The thumb of a prosthetic hand clicks into two positions, because a spring presses a roller onto a cam. This cap closes the spring's hole and sets its force.

Measured along the hole from a flat seat in the aluminium chassis: an M7 x 0.5 thread runs from the seat to 4.8 mm, where the hole opens. The spring is 5.5 mm outside. It stands on a shoe, 5.6 mm across and 1.2 mm thick, which slides in a 5.7 mm hole below the seat. While the thumb is between its two positions, the spring's near end is 1.0 mm above the seat, and it must be 12 mm long to press with 80 N. When the thumb clicks in, shoe and near end sink by 1.3 mm, to below the seat. The spring gains or loses 24 N per millimetre, and nobody should have to adjust it.

A circuit board's edges pass 3.5 mm from the hole's axis outside the chassis, and a cover lies 16 mm from the seat. The fitter has a 2.5 mm hexagon key in hand for the wrist screws. 150 a year.

A tenth of a millimetre changes the force by 2.4 N, so the cap shouldn't be set by feel. It is screwed home until its nose meets the seat, and its depth then fixes the spring: 1.0 + 12 = 13 mm.

The spring is longer than the thread, so the cap is a deep cup that stands out of the chassis. The bore is 5.7 mm and guides the 5.5 mm spring. Its mouth is bored out to 6.0 mm, 1.2 mm deep, and takes in the 5.6 mm shoe, which enters by 1.0 mm. The thread's play can set the cap about 0.1 mm off the hole's axis, so at a sharp 5.7 mm mouth the shoe could catch and keep the thumb from leaving its position. A chamfer alone would only lead it into a pinch, as two 5.7 mm bores 0.1 mm out of line leave 5.7 - 0.1 = 5.6 mm, the shoe's own size. The wider mouth still stands back from the hole's wall by (6.0 - 5.7) / 2 - 0.1 = 0.05 mm, so the shoe keeps the 0.1 mm of play that it has in the hole. The nose is left with a 0.2 mm wall, which only has to press on the seat. Outside, the cup is 6.4 mm, which keeps it 0.3 mm from the board's edges. That leaves a wall of only 0.35 mm, but 80 N pull it with 80 / 6.7 = 12 MPa. With its 1.4 mm end the cap is 14.4 mm long and stays under the cover.

The thread covers 3.8 mm behind a plain 1 mm nose. A hexagon through the end takes the 2.5 mm key, so no head is needed.

It is turned from 303, which cuts cleanly at such a thin wall and doesn't rust.

CAD program (FreeCAD, mm):

```python
"""Detent cap. It is screwed home on its nose, which is z = 0, and so gives the spring its length.."""

import math

import FreeCAD as App
import Part
from FreeCAD import Vector

SLIP = 0.05
LEAD_IN = 0.3
SWING_AT = (20.5, -16.5)
CAM_R = 9.5
ROLLER_D = 4
SHOE = (5.6, 1.2, 3, 2)
DETENT_SPRING = 1.1, 5.5, 7, 15.3, 12  # wire, diameter, coils, free length, length on the cam's rim: 80 N there, 50 in a notch
CAP_D, CAP_BORE, CAP_THREAD, CAP_NOSE, CAP_END, CAP_KEY, CAP_SEAT, CAP_BOSS = 6.4, 5.7, (7, 0.5), 1, 1.4, 2.5, -2.8, (8.6, 2)  # seat: its place in the hand's y, which runs along the hole; boss round the thread: diameter, y of its end
CAP_MOUTH = 6, 1.2  # diameter, depth: wider than the bore, so that the shoe doesn't catch when the thread sets the cap off the hole's axis
ROLLER_Y = SWING_AT[1] + CAM_R + ROLLER_D / 2
SHOE_Y = ROLLER_Y + ROLLER_D / 2
CAP_DEPTH = SHOE_Y + SHOE[1] + DETENT_SPRING[4] - CAP_SEAT

cap = Part.makeCylinder(CAP_D / 2, CAP_DEPTH + CAP_END)
cap = cap.makeChamfer(LEAD_IN, [e for e in cap.Edges if abs(e.CenterOfMass.z - CAP_DEPTH - CAP_END) < 0.01])
cap = cap.fuse(Part.makeCylinder(CAP_THREAD[0] / 2, CAP_BOSS[1] - CAP_SEAT - CAP_NOSE, Vector(0, 0, CAP_NOSE))).removeSplitter()
cap = cap.cut(Part.makeCylinder(CAP_BORE / 2, CAP_DEPTH))
cap = cap.cut(Part.makeCylinder(CAP_MOUTH[0] / 2, CAP_MOUTH[1]))

key_r = (CAP_KEY + SLIP) / 2 / math.cos(math.pi / 6)  # to the hexagon's corners
corners = [Vector(key_r * math.cos(i * math.pi / 3), key_r * math.sin(i * math.pi / 3), 0) for i in range(6)]
key = Part.Face(Part.makePolygon(corners + corners[:1])).extrude(Vector(0, 0, 20))
cap = cap.cut(key).removeSplitter()

result = cap
Part.show(result)
```
